The filler of a 60 litre water tank on a drone is closed by a hand-tightened screw cap. We need the seal between the neck's rim and the cap.

- Neck: mouth 88 mm across, outside 105 mm, rim rounded to 2 mm. It is moulded plastic and varies by 1.5%.
- Cap: flat inside, in a bore of 114.2 mm that narrows to 106.8 mm, 9 mm below the roof. It can sit up to 0.9 mm off the neck's centre.
- Gap between rim and cap when closed: 3.4 mm.
- Clean water sloshing in flight, hardly any pressure, 0 to 40 °C, opened at every fill.
- 100 a year. It should stay in the cap when the cap is off.

Hand force has to close it on a rim that is neither exact nor centred, so I want a soft, wide ring. EPDM is at home in water and doesn't mind being opened at every fill.

It must be soft closed-cell EPDM sponge, not solid rubber. The flat of the rim, from 88 to 101 mm across, is 1930 mm². To squeeze even a soft solid EPDM (40 Shore A) by 15% takes about 0.4 MPa, so 770 N. With a friction of 0.2 at the rim and at the thread, each about 50 mm from the axis, that is 770 x 0.2 x 0.1 = 15 N m, too much to ask of a hand at every fill. Soft sponge, even squeezed by a third, needs about 0.1 MPa at most: 193 N, and about 4 N m.

The ring is drawn 4 mm thick and closes to 3.4 mm: 0.6 / 4 = 15% squeeze. That is too little for sponge, which is usually squeezed by a quarter or more, and whose sheet can be over half a millimetre thinner than ordered. It must be made 5 mm thick: 1.6 / 5 = 32% squeeze, enough to follow a moulded rim.

Its outside is 113.8 mm, so the cap's bore centres it with 0.2 mm of play a side. The narrower bore below keeps it in the cap, while the neck may land anywhere within its 0.9 mm. The inside is 87 mm, slightly less than the mouth, so on a centred cap the whole width of the rim has rubber over it.

A laser cuts it from sheet. At 100 a year a mould would bring nothing, because both faces are flat.

The part in CadQuery (millimetres):

```python
"""Large gasket."""

import cadquery as cq

GASKET_FREE = 4  # must become 5, for sponge
BIG_NECK = 112
SMALL_NECK = 52
NECK_PLAY, NECK_MOUTH = ({BIG_NECK: big, SMALL_NECK: small} for big, small in ((0.9, 0.5), (88, 32)))  # the caps' play a side takes up the tank's 1.5%
bore = NECK_MOUTH[BIG_NECK] - 1
d = BIG_NECK + 2 * NECK_PLAY[BIG_NECK]
thick = GASKET_FREE

ring = cq.Workplane("XY").circle(d / 2).circle(bore / 2).extrude(thick)

result = ring
```
